- The track for the sliding seat of a rowing machine that also serves as a recumbent bike.
- Datum: the front pivot axis; distances run rearward.
- Seat: four rollers, 33.6 mm across and 14.5 wide, on a 200 mm base, inside carriage cheeks 114 mm apart. They must not lift off. Travel: 850 mm or more.
- Seat lock: a 10 mm pin from the right. First position at 283, then at least 300 mm more in steps of 30 or less.
- Front: a steel bracket, 74 wide and 36 high, goes inside, with M8 screws from below at 95 and 235, 20 either side of centre.
- Rear support: M8 screws from below at 1,058 ± 48, 24 either side, with a nut plate inside held by two 4.8 countersunk rivets.
- Rubber stops 22 mm across, on M6 rivet nuts; end covers on 4.2 tapping screws.
- Loads: 1,335 N down, 600 N along.
- 20,000 a year, indoors.

Grooves that hold the rollers down, a hollow for the bracket and a constant section all point to an extrusion. In 6063-T6, one die gives a 110 mm wide rail with a 34 mm high groove in each side, between 4 mm lips. The rollers have 0.4 mm of play.

The hollow is 76 mm wide, which leaves the bracket 1 mm a side. Walls are 3 mm and the top is crowned by 10. Between the supports, 1,335 × 1,058 / 4 = 353 Nm over about 15,000 mm³ gives 24 MPa.

The rail is 1,286 mm long. Its stops, at 88 and 1,293, leave 949 mm of travel. Fifteen 11.5 mm lock holes at 25 mm pitch give 350 mm of adjustment. They pierce only the right web, near mid-height, where they cost little strength; 600 N on a 10 mm pin bears on the 3 mm web at 20 MPa.

The rail is sawn, drilled and anodised.

CAD program (CadQuery, mm):

```python
"""Rail."""

import math

import cadquery as cq

PILOT = 3.3
TOP_PIVOT = (-1058, 0, -52)  # along the rail
RAIL_ENDS, RAIL_W, RAIL_H, CROWN, RAIL_WALL, LIP, WEB_Y = (-1326, -40), 110, 42, 10, 3, 4, 41
COLLAR_X = -76
CAP_X = -1306
BUMPERS = (-88, -1293)
PIN_HOLES = [-283 - 25 * i for i in range(15)]
FRONT_SCREWS = [(x, y) for x in (-95, -235) for y in (20, -20)]
REAR_SCREWS = [(x, y) for x in (48, -48) for y in (24, -24)]
TRIM_SCREW_IN, TRIM_SCREW_Y = 11, 16
PLATE_RIVETS, RIVET_D, RIVET_HEAD = [(0, 24), (0, -24)], 4.9, 9.4  # keep the nut plate in place inside the rail

RAIL_L = RAIL_ENDS[1] - RAIL_ENDS[0]


def crowned(w, bottom, side_top, crown_top):
    """A bar along the rail with a flat bottom and an arched top."""
    return (
        cq.Workplane("YZ", origin=(RAIL_ENDS[0], 0, 0))
        .moveTo(-w / 2, side_top)
        .lineTo(-w / 2, bottom)
        .lineTo(w / 2, bottom)
        .lineTo(w / 2, side_top)
        .threePointArc((0, crown_top), (-w / 2, side_top))
        .close()
        .extrude(RAIL_L)
    )


# the cavity's top is concentric with the crown
crown_r = ((RAIL_W / 2) ** 2 + CROWN**2) / (2 * CROWN)
crown_z = RAIL_H / 2 + CROWN - crown_r
cavity_w = 2 * (WEB_Y - RAIL_WALL)
cavity_r = crown_r - RAIL_WALL
cavity_side = crown_z + math.sqrt(cavity_r**2 - (cavity_w / 2) ** 2)

outside = crowned(RAIL_W, -RAIL_H / 2, RAIL_H / 2, RAIL_H / 2 + CROWN).edges("|X").fillet(1)
cavity = crowned(cavity_w, -RAIL_H / 2 + RAIL_WALL, cavity_side, crown_z + cavity_r)
grooves = (
    cq.Workplane("YZ", origin=(RAIL_ENDS[0], 0, 0))
    .pushPoints([(WEB_Y + 20, 0), (-WEB_Y - 20, 0)])
    .rect(40, RAIL_H - 2 * LIP)
    .extrude(RAIL_L)
    .edges("|X")
    .fillet(0.5)
)

pin_holes = (
    cq.Workplane("XZ", origin=(0, -WEB_Y, 0))
    .pushPoints([(x, 0) for x in PIN_HOLES])
    .circle(11.5 / 2)
    .extrude(5, both=True)
)
bumper_holes = (
    cq.Workplane("XZ")
    .pushPoints([(x, 0) for x in BUMPERS])
    .circle(9 / 2)
    .extrude(RAIL_W, both=True)
)

rail = outside.cut(cavity).cut(grooves).cut(pin_holes).cut(bumper_holes)

result = (
    rail.faces("<Z")
    .workplane(origin=(0, 0, 0))
    .pushPoints(FRONT_SCREWS + [(TOP_PIVOT[0] + x, y) for x, y in REAR_SCREWS])
    .hole(9, 5)
    .pushPoints([(x, y) for x in (COLLAR_X + TRIM_SCREW_IN, CAP_X - TRIM_SCREW_IN) for y in (TRIM_SCREW_Y, -TRIM_SCREW_Y)])
    .hole(PILOT, 5)
    .pushPoints([(TOP_PIVOT[0] + x, y) for x, y in PLATE_RIVETS])
    .cskHole(RIVET_D, RIVET_HEAD, 90, 10)
)
```
